Hot air leaves a vortex tube through this valve housing, which also clamps the parts round it. Heights from the tube's end face, upward:

- Tube: M14 x 1, stainless, thread from −4 downward; above that a plain nose, 12.6 across, 11 bore.
- Silencing sleeve round the valve: bore 22, from −20.5 to 9.5. All hot air must go into it.
- On the sleeve: a plate 2 mm thick with an 18 mm hole. Clamp plate and sleeve with 2.1 kN.
- Another nut on the tube reaches up to −17.5.
- Needle: M12 x 1, 60 degree cone from 4.5 to 9 mm, then a 9 mm neck; the thread starts 5.3 above the cone. A lock nut, 19 across flats, tightens on the housing's top.

The needle meters about 15 mm² and must shut fully. Air: 130 °C, up to 10.3 bar if the cold outlet blocks. 1,500 a year.

Brass suits this: it cuts fast from 22 mm hexagon bar and will not gall on the stainless tube. Seat and needle thread are turned in one chucking, so the cone closes evenly.

The seat is the edge of a 7 mm hole, about mid-cone. Above it six cross holes of 3.5 mm give 58 mm², nearly four times the metered area, so the needle alone sets the flow. The needle's thread begins above the holes and never covers them.

The shank is 17.5 mm, leaving over 2 mm inside the sleeve for the air to spread. The socket's floor stays 1 mm off the tube's end, so tightening always clamps the plate and never bottoms. Some 9 mm of thread engages.

The clamp load crosses the section with the holes, about 77 mm²: 2,100/77 = 27 MPa.

The part in FreeCAD (millimetres):

```python
"""Valve body. Its own heights count upward from the socket's floor, 1 mm above the tube's end face.

BASE_TOP, POST_TOP, HOT_Z, HOT_END, POROUS_Z, SHIELD_Z and VALVE_Z count from the underside of the cooler's base.
"""

import FreeCAD as App
import Part
from FreeCAD import Vector
import math

EDGE = 0.3
FINE = 1  # pitch of the fine metric threads
BASE_TOP = 46
POST_TOP = 116
HOT_D = 14
HOT_L = 112
BRAZE_L = 12
HOT_Z = BASE_TOP - BRAZE_L
HOT_END = HOT_Z + HOT_L
TIE_HEX_TOP = 9.5
POROUS_L = 30
SHIELD_ROOF = 2
POROUS_Z = POST_TOP + TIE_HEX_TOP
SHIELD_Z = POROUS_Z + POROUS_L
VALVE_Z, VALVE_D, VALVE_AF, VALVE_H = HOT_END + 1, 17.5, 22, 19
VALVE_SOCKET, VALVE_THREAD_L, VALVE_SEAT_D, VALVE_SEAT_Z = 14, 12.2, 7, 3
VALVE_HEX_Z = SHIELD_Z + SHIELD_ROOF - VALVE_Z
EXHAUSTS, EXHAUST_D, EXHAUST_Z, NEEDLE_TAP_L = 6, 3.5, 5.5, 11.5
NEEDLE_D = 12


def boss(d, bottom, top):
    return Part.makeCylinder(d / 2, top - bottom, Vector(0, 0, bottom))


def bore(piece, d, bottom, top):
    return piece.cut(boss(d, bottom, top))


def hexagon(af, bottom, top):
    """A length of hexagon bar with its corners chamfered at both ends."""
    piece = boss(af * 1.2, bottom, top)
    piece = piece.makeChamfer(af * 0.1 + EDGE, rims(piece, (af * 1.2, bottom), (af * 1.2, top)))
    r = af / 2 / math.cos(math.pi / 6)
    corners = [Vector(r * math.cos(i * math.pi / 3), r * math.sin(i * math.pi / 3), bottom)
               for i in range(6)]
    profile = Part.Face(Part.makePolygon(corners + corners[:1]))
    return piece.common(profile.extrude(Vector(0, 0, top - bottom)))


def rims(piece, *circles):
    """The round edges at the given (diameter, height) pairs."""
    return [edge for edge in piece.Edges if isinstance(edge.Curve, Part.Circle) for d, z in circles
            if abs(edge.Curve.Radius - d / 2) < 0.001
            and (edge.Curve.Center - Vector(0, 0, z)).Length < 0.001]


def side(d, z, angle=0):
    """A place on a cylinder with z pointing outward; angle 0 faces -Y."""
    turn = App.Placement(Vector(0, 0, 0), App.Rotation(Vector(0, 0, 1), angle))
    return turn * App.Placement(Vector(0, -d / 2, z), App.Rotation(Vector(1, 0, 0), 90))


valve = hexagon(VALVE_AF, VALVE_HEX_Z, VALVE_H)
valve = valve.fuse(boss(VALVE_D, -VALVE_SOCKET, VALVE_HEX_Z)).removeSplitter()
valve = valve.makeChamfer(EDGE, rims(valve, (VALVE_D, -VALVE_SOCKET)))
valve = bore(valve, HOT_D, -VALVE_SOCKET, VALVE_THREAD_L - VALVE_SOCKET)
valve = bore(valve, HOT_D - FINE, -VALVE_SOCKET, 0)
valve = bore(valve, VALVE_SEAT_D, 0, VALVE_SEAT_Z)
valve = bore(valve, NEEDLE_D - FINE, VALVE_SEAT_Z, VALVE_H)
valve = bore(valve, NEEDLE_D, VALVE_H - NEEDLE_TAP_L, VALVE_H)
for i in range(EXHAUSTS):
    exhaust = boss(EXHAUST_D, -VALVE_D / 3, 0)
    place = side(VALVE_D, EXHAUST_Z, i * 360 / EXHAUSTS)
    valve = valve.cut(exhaust.transformed(place.toMatrix()))

result = valve
Part.show(result)
```
